This wheel turns the knee or ankle of a powered prosthetic leg: a double 25H chain (pitch 6.35 mm, rollers 3.3 mm, rows 7.2 mm apart) from a 10-tooth pinion must drive the joint shaft 4.6 times slower, with up to 100 N m in either direction and no lash. From the face of the joint's bracket, on which the wheel's hub ends, the shaft's ground hexagon of 18.8 mm across flats, with an open 16 mm bore, reaches 12 mm, a housing bore of 29 mm to be sealed against grease lies at 1 to 4 mm, the chain's rows at 7.7 and 14.9 mm, and a 25 × 42 × 9 mm bearing at 12 to 21 mm, in a boss 47 mm across. The chain's room has a radius of 50.5 mm; at the knee, a 4 mm key for the socket's set screw must pass through the wheel 33.5 mm from the axis, 3.4° beside a corner of the hexagon; the wheel must come off for service with a standard M22 × 1 crank puller, and eight are needed a year.

The ratio sets 46 teeth, and 100 N m at their 46.5 mm pitch radius pulls with 2.15 kN. I turn the wheel from 42CrMo4, mill the teeth and broach the hexagon.

The bearing's boss fills the middle of the second row's plane. So the 2.8 mm web lies in the first row, and a rim carries the second row round the boss.

Six 23.5 mm holes lighten the web. They stand at the hexagon's corners, so that one lets the key through, whichever way round the wheel is pressed on. The 4 mm necks between them, 23.8 mm out, shear with 4,200 N / (6 × 4 × 2.8 mm²) = 62 MPa. Bending loads them more: 4 mm from the narrowest place, where they are 5.4 mm wide, it gives 6 × 700 N × 4 mm / (2.8 × 5.4² mm³) = 206 MPa, a third of the 650 MPa at which quenched and tempered 42CrMo4 yields.

The hexagon is 0.02 mm tighter than the shaft and pressed on dry, which leaves no lash and no bond to break. An M22 × 1 thread in the hub's end takes the puller. But the tip of the common puller, made for square axles, is narrower than the shaft's 16 mm bore and alone would slip into it. So I turn a loose steel plug for each puller, to be set in the shaft's end before the pull and taken out after it: a head 18 mm across and 3 mm thick, which follows through the hexagon and leaves the puller 6 mm of thread, on a spigot 15.8 mm across and 5 mm long. The plug is a workshop tool and stays out of the leg, so the model below is of the wheel alone.

The hub is 28.6 mm across in the 29 mm bore, with a groove for a 1.5 mm O-ring. Its journal is 0.04 mm under the bearing's bore, for retaining compound.

The model, in build123d:

```python
"""Output sprocket. The bracket's face lies at z = -4, and z rises toward the bearing."""

import math
from collections import namedtuple
from build123d import *

def polar(start, length, angle, across=0):
    """The point that lies length along, and across to the left of, the heading angle."""
    c, s = math.cos(math.radians(angle)), math.sin(math.radians(angle))
    return (start[0] + length * c - across * s, start[1] + length * s + across * c)


PITCH = {2.5: 0.45, 3: 0.5, 4: 0.7, 5: 0.8, 6: 1, 22: 1}
LEAD_IN = 0.4
Chain = namedtuple("Chain", "pitch roller pin pin_l inner plate_t plate_h waist tooth_w links")
DOUBLE = Chain(6.35, 3.3, 2.3, 8.6, 3.2, 1, 5.8, 4.4, 2.8, 54)  # 25H-2, heavy series
DOUBLE_SPACING = DOUBLE.inner + 4 * DOUBLE.plate_t
PINION_TEETH = 10
OUTPUT_TEETH = 46
TOOTH_SEAT_PLAY, TOOTH_RELIEF, TOOTH_RELIEF_H = 0.05, 0.125, 0.4  # ISO 606 side relief, in pitches: off each side of the tip, and down the tooth
DOUBLE_CENTRES, DOUBLE_HEADING = 73.3, -90
JOINT = (0, 0)
SECOND = polar(JOINT, DOUBLE_CENTRES, DOUBLE_HEADING)
DOUBLE_Z = 7.3
Bearing = namedtuple("Bearing", "bore inner_ring outside width")
HUB_BEARING = Bearing(25, 30.4, 42, 9)  # 6905, on the output sprocket: 2.9 kN of 4.5 with the wearer's weight off centre
BOND_GAP = 0.02  # for retaining compound, as under the hub bearing, whose journal no grinding wheel reaches
SPOKES = 6
OUTPUT_WINDOWS = (27.5, 23.5)
JOINT_HEX = 18.8
OUTPUT_HUB_Z, OUTPUT_HUB_R, OUTPUT_RIM_R, OUTPUT_GROOVE_R = (-4, 5.1), 14.3, 41, 42.8
HEX_PRESS, PULLER_D, PULLER_THREAD = 0.02, 22, 7.5  # the output sprocket is pressed on dry, and a crank puller, M22 x 1, draws it off, pushing on a loose plug in the shaft's end
SEAL_Z = -1.5
SEAL_GROOVE_R = 13.2
SEAL_GROOVE_W = 2
INNER_BEARING_Z = 8


def tangent(a, b):
    """Ends and outward heading of the straight from circle a to circle b, going anticlockwise; a negative radius is a hollow."""
    heading = math.degrees(math.atan2(b[1] - a[1], b[0] - a[0]) - math.acos((a[2] - b[2]) / math.dist(a[:2], b[:2])))
    return polar(a, a[2], heading), polar(b, b[2], heading), heading


def straights(circles):
    return [tangent(a, b) for a, b in zip(circles, [*circles[1:], circles[0]])]


def layer(sketch, z0, z1, mode=Mode.ADD):
    extrude(Pos(0, 0, z0) * sketch, amount=z1 - z0, dir=(0, 0, 1), mode=mode)


def section(profile):
    """The half section (radius, z) of a turned piece."""
    with BuildSketch(Plane.XZ) as sketch:
        Polygon(*profile, align=None)
    return sketch.sketch


def drilled(d, depth):
    Cylinder(d / 2, depth, align=(Align.CENTER, Align.CENTER, Align.MAX), mode=Mode.SUBTRACT)


def hexagon(across_flats):
    with BuildSketch() as sketch:
        RegularPolygon(across_flats / 2, 6, major_radius=False)
    return sketch.sketch


def windows(pitch_r, d):
    with BuildSketch() as sketch:
        with PolarLocations(pitch_r, SPOKES):
            Circle(d / 2)
    return sketch.sketch


def pitch_radius(chain, teeth):
    return chain.pitch / 2 / math.sin(math.pi / teeth)


def tip_radius(chain, teeth):
    return round(chain.pitch / 2 * (0.6 + 1 / math.tan(math.pi / teeth)), 1)


def tooth_section(chain, teeth, row):
    """Over the tip of a tooth, whose relieved sides lead the chain's plates in."""
    tip, relief, (z0, z1) = tip_radius(chain, teeth), round(TOOTH_RELIEF * chain.pitch, 1), row
    foot = round(tip - TOOTH_RELIEF_H * chain.pitch, 1)
    return [(foot, z0), (tip, z0 + relief), (tip, z1 - relief), (foot, z1)]


def tooth_gap(chain, teeth):
    """One gap of the ISO 606 form, about +x, running out past the tips."""
    centre, half_angle = (pitch_radius(chain, teeth), 0), 70 - 45 / teeth
    seat_r, flank_r = chain.roller / 2 + TOOTH_SEAT_PLAY, 0.12 * chain.roller * (teeth + 2)
    flank_centre = polar(centre, seat_r + flank_r, 180 - half_angle)
    flank_l = tip_radius(chain, teeth) - centre[0] + 1.2
    flank = [polar(flank_centre, flank_r, math.degrees(k * flank_l / flank_r) - half_angle) for k in (0, 0.5, 1)]
    other = [(x, -y) for x, y in flank]
    with BuildSketch() as sketch:
        with BuildLine():
            ThreePointArc(other[0], (centre[0] - seat_r, 0), flank[0])
            ThreePointArc(*flank)
            Polyline(flank[2], (flank[2][0] + 4, flank[2][1]), (other[2][0] + 4, other[2][1]), other[2])
            ThreePointArc(*other)
        make_face()
    return sketch.sketch


def tooth_gaps(chain, teeth, heading):
    with BuildSketch() as sketch:
        gap = tooth_gap(chain, teeth)
        with PolarLocations(0, teeth, heading):
            add(gap)
    return sketch.sketch


DOUBLE_WHEELS = [(*SECOND, pitch_radius(DOUBLE, PINION_TEETH)), (*JOINT, pitch_radius(DOUBLE, OUTPUT_TEETH))]


def chain_pins(chain, wheels):
    """The pins of a chain, from where it runs onto its pinion."""
    runs, pins, link = straights(wheels), [], 0
    for wheel, before, after in zip(wheels, [runs[-1], *runs], runs):
        tooth = 2 * math.degrees(math.asin(chain.pitch / 2 / wheel[2]))
        wrapped, free = ((after[2] - before[2]) % 360 - 360 * (wheel[2] < 0)) / tooth, math.dist(*after[:2]) / chain.pitch
        while link < wrapped + free:
            pins.append(polar(wheel, wheel[2], before[2] + min(link, wrapped) * tooth, max(link - wrapped, 0) * chain.pitch))
            link += 1
        link -= wrapped + free
    return pins[:chain.links]


def gap_headings(chain, wheels):
    """Toward a tooth gap of the pinion, and one of the wheel."""
    pins = chain_pins(chain, wheels)
    return [math.degrees(math.atan2(pin[1] - wheel[1], pin[0] - wheel[0])) for pin, wheel in ((pins[0], wheels[0]), (pins[chain.links // 2], wheels[-1]))]


SECOND_GAP, OUTPUT_GAP = gap_headings(DOUBLE, DOUBLE_WHEELS)
DOUBLE_STRANDS = [DOUBLE_Z + side * DOUBLE_SPACING / 2 for side in (-1, 1)]
DOUBLE_ROWS = [(z - DOUBLE.tooth_w / 2, z + DOUBLE.tooth_w / 2) for z in DOUBLE_STRANDS]
OUTPUT_JOURNAL_R = HUB_BEARING.bore / 2 - BOND_GAP
OUTPUT_END = INNER_BEARING_Z + HUB_BEARING.width
OUTPUT_TIPS = [tooth_section(DOUBLE, OUTPUT_TEETH, row) for row in DOUBLE_ROWS]
SEAL_GROOVE = (SEAL_Z - SEAL_GROOVE_W / 2, SEAL_Z + SEAL_GROOVE_W / 2)
OUTPUT_PROFILE = [(0, OUTPUT_HUB_Z[0]), (OUTPUT_HUB_R - LEAD_IN, OUTPUT_HUB_Z[0]), (OUTPUT_HUB_R, OUTPUT_HUB_Z[0] + LEAD_IN),
                  (OUTPUT_HUB_R, SEAL_GROOVE[0]), (SEAL_GROOVE_R, SEAL_GROOVE[0]), (SEAL_GROOVE_R, SEAL_GROOVE[1]), (OUTPUT_HUB_R, SEAL_GROOVE[1]),
                  (OUTPUT_HUB_R, DOUBLE_ROWS[0][0]), *OUTPUT_TIPS[0], (OUTPUT_GROOVE_R, DOUBLE_ROWS[0][1]), (OUTPUT_GROOVE_R, DOUBLE_ROWS[1][0]), *OUTPUT_TIPS[1],
                  (OUTPUT_RIM_R, DOUBLE_ROWS[1][1]), (OUTPUT_RIM_R, OUTPUT_HUB_Z[1]), (OUTPUT_HUB_R, OUTPUT_HUB_Z[1]), (OUTPUT_HUB_R, INNER_BEARING_Z),
                  (OUTPUT_JOURNAL_R, INNER_BEARING_Z), (OUTPUT_JOURNAL_R, OUTPUT_END - LEAD_IN), (OUTPUT_JOURNAL_R - LEAD_IN, OUTPUT_END), (0, OUTPUT_END)]

with BuildPart() as wheel:
    revolve(section(OUTPUT_PROFILE), Axis.Z)
    layer(tooth_gaps(DOUBLE, OUTPUT_TEETH, OUTPUT_GAP), DOUBLE_ROWS[0][0], DOUBLE_ROWS[1][1], Mode.SUBTRACT)
    layer(windows(*OUTPUT_WINDOWS), *OUTPUT_HUB_Z, Mode.SUBTRACT)
    layer(hexagon(JOINT_HEX - HEX_PRESS), OUTPUT_HUB_Z[0], OUTPUT_END, Mode.SUBTRACT)
    with Locations((0, 0, OUTPUT_END)):
        drilled(PULLER_D, PULLER_THREAD)
        drilled(PULLER_D - PITCH[PULLER_D], HUB_BEARING.width)

result = wheel.part
```
